A child switches a toy on by swinging this part shut with one finger, and off by lifting it, and should see the contact happen. It turns on a 1.2 mm rivet against a 3.6 mm wide brass eye; from that pivot, the jaws are 4 mm wide and centred 19.35 mm along, meet when empty and accept 0.4 to 0.6 mm, a stop lies 23.5 mm along with its top 1.8 mm below the pivot's level, and the tray's side ends at 28 mm. The reach is limited to 35 mm, the current to 1 A, and the finger's push is about 1.3 N. 50,000 are needed a year, for dry rooms.

The blade must be stiff, cheap and smooth between the jaws. Steel strip 0.5 mm thick is stamped and nickel plated, which keeps the contact clean. Steel conducts less well than brass, but here it hardly matters: from pivot to jaws it has under 2 mΩ, or 2 mV at 1 A.

At the pivot the blade is 3.6 mm wide, with a rounded end and a 1.3 mm hole. Its lower edge runs straight, 1.8 mm below the pivot, and so lands on the stop along the blade's own line.

From 17 mm on, the other edge steps out to make a paddle 4.6 mm wide and 13 mm long, which a fingertip finds easily. The paddle passes through the jaws and ends about 30 mm from the pivot, 2 mm beyond the tray's side, where it can be pushed from its edge. The last 4 mm are bent by 10°. All corners are rounded.

CAD program (OpenSCAD, mm):

```openscad
// Switch blade.

$fn = 96;

BLADE_L = 30;
BLADE_W = 3.6;
BLADE_T = 0.5;
BLADE_TIP = 4;
BLADE_KINK = 10;
BLADE_PADDLE = 4.6;
PADDLE_L = 13;
RIVET_HOLE = 1.3;

eps = 0.01;

half = BLADE_W / 2;
neck = BLADE_L - PADDLE_L;
tip_r = 1.5;

// The kink: inside radius, centre and the run of the tip beyond it
kink_r = 2 * BLADE_T;
kink_centre = [BLADE_L - BLADE_TIP, -kink_r];
tip_run = polar(BLADE_TIP, -BLADE_KINK);
tip_lower = kink_centre + polar(kink_r, 90 - BLADE_KINK) + tip_run;
tip_upper = kink_centre + polar(kink_r + BLADE_T, 90 - BLADE_KINK) + tip_run;
tip = tip_upper[0];

function polar(radius, angle) = radius * [cos(angle), sin(angle)];

function arc(centre, radius, start, sweep) =
    let (n = max(2, ceil($fn * abs(sweep) / 360)))
    [for (i = [0 : n]) centre + polar(radius, start + sweep * i / n)];

// Arc that rounds corner p between its neighbours a and b.
function rounded_corner(a, p, b, radius) =
    let (
        u = (a - p) / norm(a - p),
        v = (b - p) / norm(b - p),
        angle = acos(u * v),
        centre = p + (u + v) / norm(u + v) * radius / sin(angle / 2),
        from = p + u * radius / tan(angle / 2) - centre,
        turn = sign(v[0] * u[1] - v[1] * u[0])
    )
    arc(centre, radius, atan2(from[1], from[0]), turn * (180 - angle));

// A face through corners [x, y, radius], counterclockwise.
module rounded_polygon(corners) {
    n = len(corners);
    xy = [for (c = corners) [c[0], c[1]]];
    polygon([
        for (i = [0 : n - 1])
            each rounded_corner(xy[(i + n - 1) % n], xy[i], xy[(i + 1) % n], corners[i][2])
    ]);
}

// Section of the strip, with its underside on the X axis and its tip bent down.
module bent_strip() {
    polygon(concat(
        [[-half, 0]],
        arc(kink_centre, kink_r, 90, -BLADE_KINK),
        [tip_lower, tip_upper],
        arc(kink_centre, kink_r + BLADE_T, 90 - BLADE_KINK, BLADE_KINK),
        [[-half, BLADE_T]]
    ));
}

module blade_outline() {
    // Corners of the blade, [x, y, radius]
    rounded_polygon([
        [-half, -half, half - 0.05],
        [tip, -half, tip_r],
        [tip, BLADE_PADDLE - half, tip_r],
        [neck, BLADE_PADDLE - half, 1],
        [neck - 2, half, 1],
        [-half, half, half - 0.05]
    ]);
    // Runs past the end face of the strip, between the tip's rounded corners
    translate([tip - eps, tip_r - half])
        square([1, BLADE_PADDLE - 2 * tip_r]);
}

module blade() {
    intersection() {
        rotate([90, 0, 0])
            linear_extrude(height = 2 * BLADE_PADDLE, center = true)
                bent_strip();
        linear_extrude(height = 2 * BLADE_TIP, center = true)
            difference() {
                blade_outline();
                circle(r = RIVET_HOLE / 2);
            }
    }
}

blade();
```
